Needed: 200,000 ears a year, two for each toy robot, in a contrasting colour. An ear hides the place where a 0.6 mm ornamental wire hooks into the head, and it bridges the head's seam.
- The side of the head leans 3.7 degrees; measure from the ear's centre on the seam.
- The rear half of the head has a slot 2.4 × 0.6 mm, 5.6 mm behind the seam, in a 0.25 mm wall.
- The front half arrives later, sliding backward. Its wall lies 0.28 mm deeper, is 0.25 mm thick, and has a slot 2.4 mm high, open at the rear and ending 5.75 mm ahead of the seam.
- The wire hooks in 2 mm behind the seam and leaves upward, leaning 19 degrees forward.
- The same piece should serve left and right.
- Only finger loads; dry rooms.

The ear is a cup of 0.25 mm DC01, blanked, drawn and trimmed, then lacquered. At 11.5 mm across it covers the wire's hook and all but at most the outer 0.3 mm of both slots, and it sits over the seam.

Trimming leaves two tabs, 2 mm wide, so no fastener is added. Both are folded outward while the head is still open: the rear one on the wall that it passes, the front one standing 0.53 mm off as a hook for the later wall to slide under.

The wire, hooked 2 mm back and leaning 19 degrees, crosses the rim 5.75 mm up, exactly on the seam. A notch 0.9 mm wide and deep lets it out there. A second notch opposite makes the ear fit either side of the head. The cup is 4 mm high with a 1.8 mm edge radius.

The part in OpenSCAD (millimetres):

```openscad
/* Ear. Both tabs are folded while the head lies open: the rear one on the head's back, the front one to a hook that the face slides under.
x points to the rear and z out of the head; z = 0 is the rim, which lies on the head's rear half. */

$fn = 96;
eps = 0.01;

TIN = 0.25;
UNDER = TIN + 0.03;  // a wall with its lacquer: the half that goes inside the lap is this much smaller
PUNCH_DEPTH = 1.5;  // the punches run on this far past the sheet
TAB_LEG = 1.8;
TAB_R = 0.1;
EAR = [11.5, 4, 1.8];  // diameter, height, edge radius
CUP_TAB_W = 2;
EAR_NOTCH = 0.9;
SIDES = [1, -1];
EAR_STANDS = [TIN, UNDER + TIN];

function arc(centre, r, from, to, steps = 24) =
    [for (i = [0:steps]) let (a = from + (to - from) * i / steps) centre + r * [cos(a), sin(a)]];

// A strip's side view, x outward and y up; TAB_R is the inside of its bend.
module strip(stand, leg, t) {
    bend = [TAB_R + t / 2, TAB_R - stand];
    polygon(concat(
        [[-t / 2, t]],
        arc(bend, TAB_R + t, 180, 270),
        [[leg, -stand - t], [leg, -stand]],
        arc(bend, TAB_R, 270, 180),
        [[t / 2, t]]
    ));
}

// A tab that leaves the rim, passes a wall that ends at stand, and is folded flat on it.
module tab(stand, leg, t = TIN, width = CUP_TAB_W) {
    tip = width / 3;
    intersection() {
        rotate([90, 0, 0])
            linear_extrude(width + 2 * eps, center = true)
                strip(stand, leg + eps, t);
        translate([0, 0, -stand - t - eps])
            linear_extrude(stand + 2 * t + 2 * eps)
                hull() {
                    translate([-t, -width / 2]) square([t, width]);
                    for (side = SIDES)
                        translate([leg - tip, side * (width / 2 - tip)]) circle(tip);
                }
    }
}

// Half the section of the drawn form, inside its outer face by the given amount.
module cup_form(size, inside) {
    r = size[0] / 2 - inside;
    edge = size[2] - inside;
    hull() {
        translate([0, -inside]) square([r, size[1] - size[2] + inside]);
        square([r - edge, size[1] - inside]);
        translate([r - edge, size[1] - size[2]]) circle(edge);
    }
}

// The sheet between the two faces of a drawn form, trimmed at z = 0.
module shell(size) {
    rotate_extrude()
        difference() {
            cup_form(size, 0);
            cup_form(size, TIN);
        }
}

// Two tabs, toward +x and -x, which pass walls that end at stands; they are folded outward.
module tabbed_cup(size, stands, leg = TAB_LEG) {
    shell(size);
    for (i = [0, 1])
        rotate([0, 0, 180 * i])
            translate([size[0] / 2 - TIN * 0.7, 0, 0])
                tab(stands[i], leg + stands[0] - stands[i]);
}

difference() {
    tabbed_cup(EAR, EAR_STANDS);
    // for the wire, on either side of the head
    for (side = SIDES)
        translate([0, side * EAR[0] / 2, 0])
            cube([EAR_NOTCH, 2 * PUNCH_DEPTH, 2 * EAR_NOTCH], center = true);
}
```
